Please design the arm that carries one motor of a small racing quadcopter. We need 8,000 a year, half of them for the opposite hand.

Datum is the frame's centre, x forward, y left. The motor's axis is at (56.24, 67.03). The motor is 23 mm across, with M2 screws on a 12 or 16 mm circle and a shaft clip that needs a 5 mm hole. The root is clamped between two flat plates by an M3 bolt at (14.2, 15) and an M2.5 screw at (19.5, 7.5); the clamp's edge is 63 mm from the motor. Board screws with 3.5 mm heads stand in the root's layer at (10, 10) and (18.03, 0). Mirrored arms fill the other three quadrants.

The motor pulls up with 6 N and may lift 1 mm. A crash puts 50 N on the arm's end. Wires are taped along it. Play at the screws must stay small, since the propeller runs close to the body.

Stiffness at low weight points to carbon sheet, routed. A beam of 9 x 3.5 mm lifts by 0.33 mm at full thrust (50 GPa, 63 mm free) and sees 229 MPa from 50 N at its tip, against 600.

The beam runs at 53.5 degrees, so its axis passes between the two clamp screws. Their holes are 3.1 and 2.6 mm, close on the screws to limit swing. The root is hollowed round both board screws and reaches in to 0.05 mm from each centre line, where it butts on its neighbours in a crash.

Four radial slots take M2 screws on circles from 10.4 to 16 mm and leave 1.6 mm of carbon to the shaft hole. The tip reaches 14.8 mm beyond the axis, 3.3 mm past the motor, and so takes the knock first.

The outline is chamfered by 0.7 mm on both faces for the wires' sake. That also lets one shape, turned over, serve both hands.

The part in CadQuery (millimetres):

```python
"""Arm. Origin on the motor's axis, x outward along the beam. Turned over, it is the arm of the other hand."""

import math
import cadquery as cq

ARM_T = 3.5
ARM_CHAMFER = 0.7
M2_HOLE = 2.2
ROOT_HOLE, M3_HOLE = 2.6, 3.1  # close on the root screw and the arm bolt, which keep each arm from swinging
WHEELBASE, MOTOR_ANGLE, BEAM_ANGLE = 175, 50, 53.5
MOTOR = (WHEELBASE / 2 * math.cos(math.radians(MOTOR_ANGLE)), WHEELBASE / 2 * math.sin(math.radians(MOTOR_ANGLE)))
BOLT = (14.2, 15)
MID_POST = (19.5, 7.5)
STACK = 20
WHOOP = 25.5
WHOOP_R = WHOOP / math.sqrt(2)
BEAM_W, SHAFT_HOLE = 9, 5
MOTOR_PCD_MIN, MOTOR_PCD_MAX = 10.4, 16
PAD_LOBE_R, PAD_WAIST, PAD_WAIST_R = 3, 6.2, 2.5
TIP_X, TIP_R = 14.8, 1
NECK_X, ROOT_X, BLEND_R = -14, -59, 6
TIP_WINDOW = [(10.6, 0, 1.2), (8.9, 0.6, 1.5), (6.8, 0, 1)]
BOLT_LOBE_R, POST_LOBE_R = 4.3, 4
STACK_ROOM_R, WHOOP_ROOM_R = 2.1, 3  # room for the heads of the board screws
TONGUE_W, TONGUE_END_W, TONGUE_R = 4.9, 2.8, 1  # the root's reach to the centre
TONGUE_KNEE_X, TONGUE_HEEL_X = 7, 9
BUTT_L, BUTT_GAP = 14, 0.1  # the roots meet within this gap on both centre lines, and stop each other in a crash


def outline(rounds):
    """A sketch bounded by rounds (x, y, radius), anticlockwise, and their common tangents; a negative radius is hollow."""
    spans = []
    for (xa, ya, ra), (xb, yb, rb) in zip(rounds, rounds[1:] + rounds[:1]):
        run = math.hypot(xb - xa, yb - ya)
        out = math.atan2(yb - ya, xb - xa) - math.acos((ra - rb) / run)
        c, s = math.cos(out), math.sin(out)
        spans.append(((xa + ra * c, ya + ra * s), (xb + rb * c, yb + rb * s)))
    sketch = cq.Workplane("XY").moveTo(*spans[0][0])
    for (_, end), (following, _) in zip(spans, spans[1:] + spans[:1]):
        sketch = sketch.lineTo(*end).tangentArcPoint(following, relative=False)
    return sketch.close()


def both_sides(half):
    """The rounds of an outline that is symmetric about x, from those of its +y half."""
    return half + [(x, -y, r) for x, y, r in reversed(half) if y]


def on_arm(x, y):
    """A place in the frame's plan, as it lies on the front left arm."""
    dx, dy = x - MOTOR[0], y - MOTOR[1]
    c, s = math.cos(math.radians(BEAM_ANGLE)), math.sin(math.radians(BEAM_ANGLE))
    return dx * c + dy * s, dy * c - dx * s


lobe = MOTOR_PCD_MAX / 2 / math.sqrt(2)
flank = BEAM_W / 2 + BLEND_R
pad = [(lobe, lobe, PAD_LOBE_R), (0, PAD_WAIST + PAD_WAIST_R, -PAD_WAIST_R), (-lobe, lobe, PAD_LOBE_R), (NECK_X, flank, -BLEND_R), (ROOT_X, flank, -BLEND_R)]
butt = BUTT_GAP / 2 + TONGUE_R
root = [
    (*BOLT, BOLT_LOBE_R),
    (STACK / 2, STACK / 2, -STACK_ROOM_R),
    (TONGUE_HEEL_X, TONGUE_W + STACK_ROOM_R, -STACK_ROOM_R),
    (TONGUE_KNEE_X, TONGUE_W - BLEND_R, BLEND_R),
    (butt, TONGUE_END_W - TONGUE_R, TONGUE_R),
    (butt, butt, TONGUE_R),
    (BUTT_L - TONGUE_R, butt, TONGUE_R),
    (WHOOP_R, 0, -WHOOP_ROOM_R),
    (*MID_POST, POST_LOBE_R),
]
rounds = [(TIP_X - TIP_R, 0, TIP_R), *pad, *[(*on_arm(x, y), r) for x, y, r in root], *[(x, -y, r) for x, y, r in reversed(pad)]]

arm = outline(rounds).extrude(ARM_T).faces("|Z").edges().chamfer(ARM_CHAMFER)
arm = (
    arm.faces(">Z")
    .workplane(origin=(0, 0, 0))
    .circle(SHAFT_HOLE / 2)
    .cutThruAll()
    .polarArray((MOTOR_PCD_MIN + MOTOR_PCD_MAX) / 4, 45, 360, 4)
    .slot2D((MOTOR_PCD_MAX - MOTOR_PCD_MIN) / 2 + M2_HOLE, M2_HOLE)
    .cutThruAll()
    .pushPoints([on_arm(*BOLT)])
    .hole(M3_HOLE)
    .pushPoints([on_arm(*MID_POST)])
    .hole(ROOT_HOLE)
    .cut(outline(both_sides(TIP_WINDOW)).extrude(ARM_T))
)

result = arm
```
